This part closes the top of a helium safety valve: it guides the poppet, holds the spring and lets the gas out into the cabinet.

Heights are from the upper face of the valve body's 19 mm hexagon, where it lands. The body has an M14 x 1 thread up to 17 mm, then a 10 mm neck; its 4.7 mm seat lies at 23 mm. The closed poppet has a 10 mm nose from 22 to 30 mm and a guide 11.8 mm across from 30 to 35 mm. A 6.5 mm stem reaches 48.5 mm. Its lift must end at 2 mm.

On the guide lie 0.6 mm of shims and a spring: 10 mm outside, 33 mm free, 5.2 N/mm. It must press with 45 N, and nobody should be able to alter that from outside. The gas pressure acts on 19.6 mm². The cabinet stands in a room at 16 to 38 °C. We need 300 a year.

A fixed roof sets the spring, so there is no adjusting screw. But the bonnet itself is a screw, and on a dry thread a spanner can undo it: each turn back takes 5.2 N off the spring, and the valve opens 5.2 N / 19.6 mm² = 2.7 bar too early. So once the shims are chosen, the bonnet is screwed home with high-strength thread locker on the lowest 10 mm of the M14 thread, well clear of the seat. Such locker holds an M10 nut, 8 mm high, to about 30 N m, and so this thread to about 30 × (14² × 10) / (10² × 8) = 74 N m; a hard pull of 200 N on a 230 mm spanner gives 46 N m. To undo it takes about 250 °C, and the poppet's disc of FKM rubber is made for only about 200 °C, so a valve that opens at the wrong pressure is replaced whole. For 45 N the spring must be 33 − 45 / 5.2 = 24.35 mm long, which puts the roof at 35 + 0.6 + 24.35 = 60 mm. An error of 0.1 mm there shifts the opening by 0.52 N / 19.6 mm² = 0.27 bar.

The bore steps down inside. At 12 mm it guides the poppet with 0.1 mm a side. At 37 mm it narrows to 10.5 mm; the guide meets this step after 2 mm of lift, and the spring stands in the narrower bore.

One 4.5 mm drilling right across makes two vents at 26 mm, beside the poppet's slim nose. Their 32 mm² is nearly twice the seat's 17 mm².

It is turned from 19 mm hexagon brass C360, 64 mm long. The hexagon takes the spanner and leaves 2.5 mm of wall outside the M14 thread. The stepped bore and its thread are cut from one end.

The model, in CadQuery:

```python
"""Safety valve bonnet. z = 0 is the seat, 23 mm above the face where the bonnet lands. It is screwed home and has nothing to adjust; it guides the poppet, stops its lift at a step, and vents into the cabinet."""

import math
import cadquery as cq

M14_FINE = (14, 1)
DRILL_POINT = 140
LEAD_IN = 0.3
CAVITY_D = 12
RELIEF_POPPET_L = 12
RELIEF_LIFT = 2
VENT_D = 4.5
VENT_Z = 3
SAFETY_HEX_L = 9
SAFETY_SEAT = 32
BONNET_THREAD, BONNET_BORE, BONNET_ROOF, BONNET_TOP = 19, 10.5, 37, 41
VALVE_HEX = 19


def turn(*profile):
    """Revolves corners (radius, z) about z."""
    return cq.Workplane("XZ").polyline(profile).close().revolve(360, (0, 0, 0), (0, 1, 0))


def tap_drill(size):
    return round(size[0] - size[1] + 0.02, 1)


def hexagon(across, z0, z1):
    """A hexagon with chamfered corners; it is a part's first feature."""
    r, corner, edge = 0.49 * across, 0.59 * across, 0.05 * across
    prism = (
        cq.Workplane("XY", origin=(0, 0, z0))
        .polygon(6, across / math.cos(math.radians(30)))
        .extrude(z1 - z0)
    )
    return prism.intersect(
        turn((0, z0), (r, z0), (corner, z0 + edge), (corner, z1 - edge), (r, z1), (0, z1))
    )


foot = SAFETY_HEX_L - SAFETY_SEAT
thread_r = M14_FINE[0] / 2
drill_r = tap_drill(M14_FINE) / 2
thread_end = foot + BONNET_THREAD
drill_end = foot + round(BONNET_THREAD + 3 * M14_FINE[1] + 0.3)
cone_end = drill_end + (drill_r - CAVITY_D / 2) / math.tan(math.radians(DRILL_POINT / 2))
cavity_end = RELIEF_POPPET_L + RELIEF_LIFT

bore = turn(
    (0, foot),
    (thread_r + LEAD_IN, foot),
    (thread_r, foot + LEAD_IN),
    (thread_r, thread_end),  # M14 x 1, locked for good with high-strength thread locker once the shims are chosen
    (drill_r, thread_end),
    (drill_r, drill_end),
    (CAVITY_D / 2, cone_end),
    (CAVITY_D / 2, cavity_end),
    (BONNET_BORE / 2, cavity_end),
    (BONNET_BORE / 2, BONNET_ROOF),
    (0, BONNET_ROOF),
)
vent = (
    cq.Workplane("XZ", origin=(0, 0, VENT_Z))
    .circle(VENT_D / 2)
    .extrude(VALVE_HEX, both=True)
)

result = hexagon(VALVE_HEX, foot, BONNET_TOP).cut(bore).cut(vent)
```
